- Floor platform of a welding positioner; it carries two uprights that hold a tilting table.
- Datum: middle of its top face, x right, y to the rear.
- Uprights: 6 mm plates with tabs 40 long, centred at x ±209, y 72 and 232. They are welded on.
- Two ribs below, 4 mm thick, at x ±93, with tabs 46 long at y ±221.
- Two foot strips, 670 × 96, centred at y ±302, their tops 68 below the datum.
- A lashing bar passes across through 16 mm holes in the ribs at y ±314, 49 below the datum.
- Forks 120 × 50 enter from front or rear, above the feet.
- Worst load: 150 kg with its centre at y −226, carried through the uprights.
- Indoor workshop, weld spatter. 100 a year.

The load hangs 378 mm ahead of the middle of the upright tabs: 1,470 N × 0.378 m = 556 N m, which tries to lift the rear tabs. A flat sheet would flex, so I fold both long sides down into skirts that stand on the feet.

It is one piece of 4 mm S355, laser cut and folded, with a 4 mm inside bend radius. The top is 566 wide and 600 long. Under it, 68 − 4 = 64 mm stays open for the forks.

The skirts run on to 700 mm, over the full width of the feet, and slope down beyond the top. Each tip has a 16 mm hole in line with those in the ribs, so the lashing bar passes straight through.

The tab slots have 0.2 mm of play all round. They place uprights and ribs for welding without a fixture for each.

CAD program (FreeCAD, mm):

```python
"""Deck. z = 0 is the underside of its top, 4 below the datum; DECK_Z, TIP_Z and LASH_Z are heights over the floor."""

import FreeCAD as App
import Part
from FreeCAD import Vector
import math

PLATE = 6
DECK_T = 4
TAB_PLAY = 0.2  # round a tab in its slot
BASE_Y = 8  # its middle lies this far behind the tilt axis
DECK_W, DECK_L, DECK_Z = 566, 600, 72
BASE_L, TIP_Z = 700, 26  # over the sloping tips, and their height
LASH_D, LASH_Y, LASH_Z = 16, 314, 23  # lashing holes in the tips
RIB_X, RIB_TAB, RIB_TAB_Y = 93, 46, 221
UPRIGHT_X = 212  # outer face
UPRIGHT_TAB, UPRIGHT_TAB_Y = 40, (80, 240)
SIDES = (1, -1)  # right, left


def flange(a, b, t, face, way=1):
    """A right-angle bend on the edge a-b of a sheet that lies to its left, up (1) or down (-1), and the flange beyond it.
    face is drawn with x along the edge from its middle, and y as the height over the sheet's far side."""
    a, b = Vector(*a), Vector(*b)
    along = (b - a).normalize()
    out = Vector(along.y, -along.x, 0)
    up = Vector(0, 0, 1)
    centre = a + up * (2 * t)
    diagonal = (out - up) * math.sqrt(0.5)
    profile = Part.Wire([
        Part.Arc(a, centre + diagonal * (2 * t), centre + out * (2 * t)).toShape(),
        Part.LineSegment(centre + out * (2 * t), centre + out * t).toShape(),
        Part.Arc(centre + out * t, centre + diagonal * t, a + up * t).toShape(),
        Part.LineSegment(a + up * t, a).toShape(),
    ])
    fold = Part.Face(profile).extrude(b - a)
    place = App.Placement((a + b) * 0.5 + out * t, App.Rotation(along, up, out))
    fold = fold.fuse(face.transformed(place.toMatrix()).extrude(out * t))
    if way < 0:
        fold = fold.mirror(Vector(0, 0, t / 2), up)
    return fold


def slot(x, y, width, length):
    """The cutter for a tab's slot, centred on x, y."""
    w, l = width + 2 * TAB_PLAY, length + 2 * TAB_PLAY
    return Part.makeBox(w, l, DECK_T + 2, Vector(x - w / 2, y - l / 2, -1))


half, drop = DECK_W / 2 - 2 * DECK_T, DECK_Z - DECK_T
tip = [(DECK_L / 2, 2 * DECK_T), (BASE_L / 2, DECK_Z - TIP_Z), (BASE_L / 2, drop)]
points = [Vector(x, y, 0) for x, y in tip + [(-x, y) for x, y in reversed(tip)]]
outline = Part.makePolygon(points + points[:1])
holes = [Part.Wire(Part.makeCircle(LASH_D / 2, Vector(s * LASH_Y, DECK_Z - LASH_Z, 0))) for s in SIDES]
skirt = Part.makeFace([outline] + holes, "Part::FaceMakerBullseye")

deck = Part.makeBox(2 * half, DECK_L, DECK_T, Vector(-half, -DECK_L / 2, 0))
slots = [slot(s * RIB_X, e * RIB_TAB_Y, DECK_T, RIB_TAB) for s in SIDES for e in (1, -1)]
slots += [slot(s * (UPRIGHT_X - PLATE / 2), y - BASE_Y, PLATE, UPRIGHT_TAB) for s in SIDES for y in UPRIGHT_TAB_Y]
deck = deck.cut(slots)
for s in SIDES:
    deck = deck.fuse(flange((s * half, -s * DECK_L / 2, 0), (s * half, s * DECK_L / 2, 0), DECK_T, skirt, -1))

result = deck.removeSplitter()
Part.show(result)
```
